- 120 a year, two on each underwater camera: one on each arm of the fork that holds the tilting head. The same cover should fit both arms.
- Datum: tilt axis, y rearward along the arm, z across it.
- Arm face: flat, 45.7 mm wide, with a round front of radius 22.9 about the axis; flat back to y = 75. It lies 37 mm from the pan axis.
- Threads in the arm: M2.5 at (−17.2, 0), (18, ±17) and (64, ±17).
- The right arm has a dry bay, 20 mm wide from y = 15 to 57, and an 8 mm wire channel from the axis to y = 67.5. The wires need about 1 mm more depth than the arm gives.
- The cover also keeps the trunnion's flange, flush with the face, in place.
- A fixed cradle starts at y = 76, and a fixed deck lies 50 mm from the pan axis.
- Water at 1.5 MPa outside.

The bay decides the thickness. The cover is 3 mm thick, with a channel 8 mm wide and 1.15 mm deep inside for the wires, which leaves 1.85 mm over the middle of the bay. Taken as a strip across 20 mm, it sees 6 × (1.5 × 20² / 8) / 1.85² = 131 MPa. 6061-T6 yields at about 240.

It is milled from plate and anodised. The outline follows the arm's face, 45 mm wide with a round front, and stops at y = 74, short of the cradle. The outer edge has a 2 mm radius, and the cover sweeps about 45 mm from the pan axis, clear of the deck.

A groove for a 1.5 mm O-ring runs round bay, channel and trunnion, inside the five screws, so the screw holes stay on the wet side. The screws are countersunk. The outline is symmetrical, so the cover fits either arm.

The part in CadQuery (millimetres):

```python
"""Arm cover.

X runs rearward along the arm from the tilt axis (y in the brief) and Y across it (z in the brief). Z = 0 is the face that lies on the arm, and Z points outward.
"""

import cadquery as cq

CLEARANCE = {2: 2.4, 2.5: 2.9, 3: 3.4, 4: 4.5, 5: 5.5}
GLAND = {1: (1.4, 0.75), 1.5: (2, 1.15), 2: (2.7, 1.55)}  # O-ring cord: groove width, depth
COVER_T = 3
COVER_END = 74
COVER_R, COVER_EDGE = 22.5, 2
COVER_SCREWS = [(-17.2, 0), (18, 17), (18, -17), (64, 17), (64, -17)]
CHANNEL_W = 8
CHANNEL_END = 63.5


def sunk(body, points, m, top):
    """Clearance hole with the countersink for ISO 10642."""
    return (
        body.copyWorkplane(cq.Workplane("XY", origin=(0, 0, top)))
        .pushPoints(points)
        .cskHole(CLEARANCE[m], round(2.24 * m + 0.1, 1), 90)
    )


def seal_groove(x0, x1, across, cord):
    """Groove for a face O-ring that follows the outline of a slot."""
    width, depth = GLAND[cord]
    return (
        cq.Workplane("XY", origin=((x0 + x1) / 2, 0, 0))
        .slot2D(x1 - x0 + width, across + width)
        .slot2D(x1 - x0 - width, across - width)
        .extrude(depth)
    )


COVER_SEAL = seal_groove(-12.8, 70.7, 2 * 12.8, 1.5)

cover = (
    cq.Workplane("XY")
    .moveTo(0, COVER_R)
    .lineTo(COVER_END, COVER_R)
    .lineTo(COVER_END, -COVER_R)
    .lineTo(0, -COVER_R)
    .threePointArc((-COVER_R, 0), (0, COVER_R))
    .close()
    .extrude(COVER_T)
    .edges("|Z and >X")
    .fillet(4)
    .faces(">Z")
    .edges()
    .fillet(COVER_EDGE)
)
cover = cover.cut(COVER_SEAL)

# room for the wires
channel = (
    cq.Workplane("XY", origin=(CHANNEL_END / 2, 0, 0))
    .slot2D(CHANNEL_END + CHANNEL_W, CHANNEL_W)
    .extrude(1.15)
)
cover = cover.cut(channel)

result = sunk(cover, COVER_SCREWS, 2.5, COVER_T)
```
